Before anyone opens a 10 kV cubicle, a hand-turned shaft swings three blades onto the dead conductors and earths them. This brief covers the blade.

Everything is measured from the axis of the shaft, a 28 mm steel bar. Open, the blade hangs straight down. A quarter turn brings it level, onto a copper flag 6 mm thick that spans 202 to 232 mm from the axis. The flag's lower edge, 13 mm below the axis, enters first and is bevelled to about 3.5 mm. On its way the blade passes a slot 16 mm wide in the frame, which ends 240 mm below the axis.

The blade must grip the flag with 80 N from each side, carry 12.5 kA for one second and still grip afterward. It carries no working current. The room is damp and goes down to -45 °C. Yearly quantity: 1440.

The blade has to be a conductor and a spring at once, and stay a spring after a fault has heated it. Pure copper could soften when it is brazed to the shaft, so I take aged CuCr1Zr strip with 350 MPa proof stress, 2.5 mm thick.

It is cut by laser and folded into a U, 235 mm long from the shaft's axis, whose cheeks straddle the flag. Over the last 63 mm the back of the U is cut away, which leaves two free fingers 20 mm wide. Each is set 0.9 mm closer than it sits on the flag, for its 80 N: 80 N x 45 mm / 20.8 mm³ = 173 MPa. The free gap of 4.2 mm still lets the bevelled edge in.

The fingers have 100 mm² together. 12.5 kA is then 125 A/mm², which warms them by roughly 100 K in one second. The current runs the same way in both, so it draws them onto the flag.

The upper end is hollowed to saddle the 28 mm shaft, for brazing. Silver solder needs more than 600 °C, and this alloy too softens from about 500 °C, so a wet cloth keeps the fingers cool meanwhile. The copper stays bare, and the contact faces are greased.

The model, in CadQuery:

```python
"""Earthing blade. Its cheeks end as two spring fingers, drawn 6 apart, as they sit on the flag. Each is then set 0.9 closer, for its 80 N. A fault current draws them together."""

import cadquery as cq

CONTACT_T = 6
BLADE_W = 28
BLADE_T = 2.5
SHAFT_D = 28
EARTH_BLADE_L = 235
EARTH_BLADE_W = 21
EARTH_FINGER_L = 63


def knife(z0, z1, width):
    """A U whose cheeks grip a contact tongue; its back lies toward -x."""
    inside = CONTACT_T / 2
    outside = inside + BLADE_T
    edge = BLADE_W / 2
    bend = edge - width
    return (
        cq.Workplane("XY", origin=(0, 0, z0))
        .moveTo(edge, -outside)
        .lineTo(bend, -outside)
        .threePointArc((bend - outside, 0), (bend, outside))
        .lineTo(edge, outside)
        .lineTo(edge, inside)
        .lineTo(bend, inside)
        .threePointArc((bend - inside, 0), (bend, -inside))
        .lineTo(edge, -inside)
        .close()
        .extrude(z1 - z0)
    )


FINGER_EDGE = BLADE_W / 2 - 1

part = knife(-EARTH_BLADE_L, -5, EARTH_BLADE_W)
for z0, z1 in ((-EARTH_BLADE_L, EARTH_FINGER_L - EARTH_BLADE_L), (-SHAFT_D / 2 - 2, 0)):
    window = cq.Workplane("XY", origin=(-BLADE_W, 0, z0)).box(
        2 * BLADE_W - EARTH_BLADE_W - FINGER_EDGE, BLADE_W, z1 - z0, centered=(False, True, False)
    )
    part = part.cut(window)
part = part.cut(cq.Workplane("XZ").circle(SHAFT_D / 2).extrude(BLADE_W, both=True))

result = part
```
